The arm of a vial sampler slides in and out over a fixed block, and needs an inner frame that holds its guides and drive. Two 4 mm rods, 16 mm apart, run the arm's length and are held by this part at both ends. The block they slide through is 24 mm long and 26 mm wide, its wings reach 5 mm below the rods' plane, and a central tongue 8 mm wide goes on down through the arm's open underside; the travel is 126.7 mm. Behind the rear end sits a 28 mm square motor (22 mm pilot, 2 mm high, screws at 23 mm pitch), its axis 19 mm above the rods and midway between them, pushing with up to 20 N. The front end carries the lifting unit on two ST2.9 screws, 20.6 mm apart and 14 mm above the rods, and a home sensor on one ST2.2 screw, 38 mm above the rods and 10.5 mm right of the middle, seen from the motor. A ledge in each plastic shell lies just over the rear plate's top, 34 mm above the rods, and holds the shells' rear end up. The plastic shells leave 28.4 mm of width. One per sampler, 3,000 a year.

The rods are stiff enough to be the arm's backbone, so the chassis only has to hold their ends. It is one strip of 1.2 mm galvanised steel with both ends bent up into plates 28 mm wide.

The inner faces are 152 mm apart: 126.7 mm of travel, 24 mm of block and 1.3 mm to spare. The motor's pilot takes 0.8 mm of that, as it stands out of the rear plate and meets the block's upper part first, so 0.5 mm is really free. The strip between them is only 4 mm wide and lies to one side, under the block's wing, because the tongue passes through the middle.

The rods' holes are cut undersize and reamed in line after bending to 3.96 mm, for a press fit. Bending alone would not line them up well enough for two rods in four bushes.

The rear plate has the motor's 22.2 mm pilot hole and two screw holes. Two open slots in the front plate let a long key reach those screws. The front plate also has pilots for the lifting unit's screws and a small tab for a home sensor.

The part in OpenSCAD (millimetres):

```openscad
// Arm chassis. +x points to the front end and +z up. The origin lies midway between the rods, 534 below their plane and 105.2 ahead of the rear plate's outer face.

$fn = 96;

SHEET = 1.2;
S_PILOT = 2.3;
XS_PILOT = 1.7;  // ST2.2
M25_CLEAR = 2.8;
PRESS = 0.04;
CHASSIS_U = [-105.2, 49.2];
CHASSIS_Z = 526.3;
CHASSIS_W = 28;
REACH_Z = 553;
ARM_ROD_D = 4;
ARM_ROD_V = 8;
ARM_ROD_Z = 534;
MOTOR_PLATE_TOP = REACH_Z + 15;
FRONT_PLATE_TOP = 572;
NEMA11 = [28, 31, 23, 2.5, 22, 5];
eps = 1;

// Places of screws, as [y, z]
REACH_MOTOR_SCREWS = [for (s = [-1, 1]) [s * NEMA11[2] / 2, REACH_Z + s * NEMA11[2] / 2]];
LIFT_BRACKET_SCREWS = [for (v = [-10.3, 10.3]) [v, 548]];
REACH_HOME_SCREW = [-10.5, 572];
CHASSIS_STRIP = [9.3, 13.3];

SENSOR_TAB = [7, 8];
SENSOR_TAB_TOP = REACH_HOME_SCREW[1] + SENSOR_TAB[1] / 2;

REAR = [CHASSIS_U[0] - eps, CHASSIS_U[0] + SHEET + eps];
FRONT = [CHASSIS_U[1] - SHEET - eps, CHASSIS_U[1] + eps];

function arc(centre, r, from, to, steps = 24) =
    [for (i = [0:steps]) let (a = from + (to - from) * i / steps) centre + r * [cos(a), sin(a)]];

// The bent sheet seen from the side: x, z. Inner bend radius SHEET.
module side_profile() {
    rear_bend = [CHASSIS_U[0] + 2 * SHEET, CHASSIS_Z + 2 * SHEET];
    front_bend = [CHASSIS_U[1] - 2 * SHEET, CHASSIS_Z + 2 * SHEET];
    polygon(concat(
        [[CHASSIS_U[0], MOTOR_PLATE_TOP]],
        arc(rear_bend, 2 * SHEET, 180, 270),
        arc(front_bend, 2 * SHEET, 270, 360),
        [[CHASSIS_U[1], SENSOR_TAB_TOP], [CHASSIS_U[1] - SHEET, SENSOR_TAB_TOP]],
        arc(front_bend, SHEET, 360, 270),
        arc(rear_bend, SHEET, 270, 180),
        [[CHASSIS_U[0] + SHEET, MOTOR_PLATE_TOP]]
    ));
}

// A box given by its spans
module block(x, y, z) {
    translate([x[0], y[0], z[0]])
        cube([x[1] - x[0], y[1] - y[0], z[1] - z[0]]);
}

// A hole along x at [y, z]
module bore(x, d, at) {
    translate([x[0], at[0], at[1]])
        rotate([0, 90, 0])
            cylinder(d = d, h = x[1] - x[0]);
}

difference() {
    rotate([90, 0, 0])
        linear_extrude(CHASSIS_W, center = true)
            side_profile();

    // only the strip joins the plates
    for (y = [[-CHASSIS_W / 2 - eps, CHASSIS_STRIP[0]], [CHASSIS_STRIP[1], CHASSIS_W / 2 + eps]])
        block([REAR[0], FRONT[1]], y, [CHASSIS_Z - eps, CHASSIS_Z + 3]);

    // front plate's top, beside the sensor's tab
    block(FRONT, [REACH_HOME_SCREW[0] + SENSOR_TAB[0] / 2, CHASSIS_W / 2 + eps],
          [FRONT_PLATE_TOP, SENSOR_TAB_TOP + eps]);

    // ways for the key to the motor's screws
    for (p = REACH_MOTOR_SCREWS)
        hull() {
            bore(FRONT, 5.6, p);
            bore(FRONT, 5.6, [2 * p[0], p[1]]);
        }

    // rods
    for (v = [-ARM_ROD_V, ARM_ROD_V])
        bore([REAR[0], FRONT[1]], ARM_ROD_D - PRESS, [v, ARM_ROD_Z]);

    // motor
    bore(REAR, NEMA11[4] + 0.2, [0, REACH_Z]);
    for (p = REACH_MOTOR_SCREWS)
        bore(REAR, M25_CLEAR, p);

    for (p = LIFT_BRACKET_SCREWS)
        bore(FRONT, S_PILOT, p);
    bore(FRONT, XS_PILOT, REACH_HOME_SCREW);
}
```
